Seal the joint between a hand-held control box and its lid against rain and dust.

The lid has a continuous groove, 3 mm wide and 3.4 deep. Its outer edge measures 132 by 67 mm, and at each corner it turns inward round a screw, 59 and 27.5 mm from the centre. A tongue on the box, 2 mm wide and 1.4 high, enters the groove's middle. The two rims touch when the four small tapping screws are tight, and the printed plastic lid must not bow between them.

The lid comes off now and then for repair, and the seal should stay in it. Plan for 100 a year.

Only four small screws close a plastic lid, so the seal has to be soft. Closed-cell foam yields easily and doesn't soak up water.

Thickness is the main choice. With the rims touching, tongue and groove leave 3.4 - 1.4 = 2 mm. A 3 mm foam is then squeezed by a third, which takes up the unevenness of printed faces without pushing the lid up. Uncompressed, it lies 0.4 mm below the lid's rim, so it isn't pinched while the lid goes on.

The ring is 3 mm wide, to fill the groove, and follows it round the screws. It is laser-cut in one piece from sheet, so there is no butt joint to leak, and no die is needed for so few. A little glue keeps it in the lid.

The part in FreeCAD (millimetres):

```python
"""Lid gasket."""

import math
import FreeCAD as App
import Part
from FreeCAD import Vector

SIDES = (-1, 1)  # left, right
BOX_L = 135
BOX_W = 70
BOX_SCREWS = [(i * 59, j * 27.5) for i in SIDES for j in SIDES]
BOX_RIM = 6
BOX_BOSS = 8
GROOVE_W = 3
LID_GASKET_T = 3


def upright_edges(shape):
    """The straight edges along z."""
    return [e for e in shape.Edges if abs(e.tangentAt(e.FirstParameter).z) > 0.99]


def box_opening(height, grow=0):
    """What the rim and the four screw bosses leave open, wider by grow all round."""
    length, width = [size - 2 * (BOX_RIM - grow) for size in (BOX_L, BOX_W)]
    opening = Part.makeBox(length, width, height, Vector(-length / 2, -width / 2, 0))
    boss = 4 * BOX_BOSS - 2 * grow
    for x, y in BOX_SCREWS:
        corner = Vector(x + math.copysign(BOX_BOSS, x) - boss / 2, y + math.copysign(BOX_BOSS, y) - boss / 2, 0)
        block = Part.makeBox(boss, boss, height, corner)
        opening = opening.cut(block.makeFillet(BOX_BOSS - grow, upright_edges(block)))
    outer = [
        e
        for e in upright_edges(opening)
        if abs(e.CenterOfMass.x) > length / 2 - 0.01 or abs(e.CenterOfMass.y) > width / 2 - 0.01
    ]
    return opening.makeFillet(1 + grow, outer)


def seal_line(width, height):
    """A band along the middle of the rim, which passes inside the screws."""
    return box_opening(height, (BOX_RIM + width) / 2).cut(box_opening(height, (BOX_RIM - width) / 2))


gasket = seal_line(GROOVE_W, LID_GASKET_T)

result = gasket
Part.show(result)
```
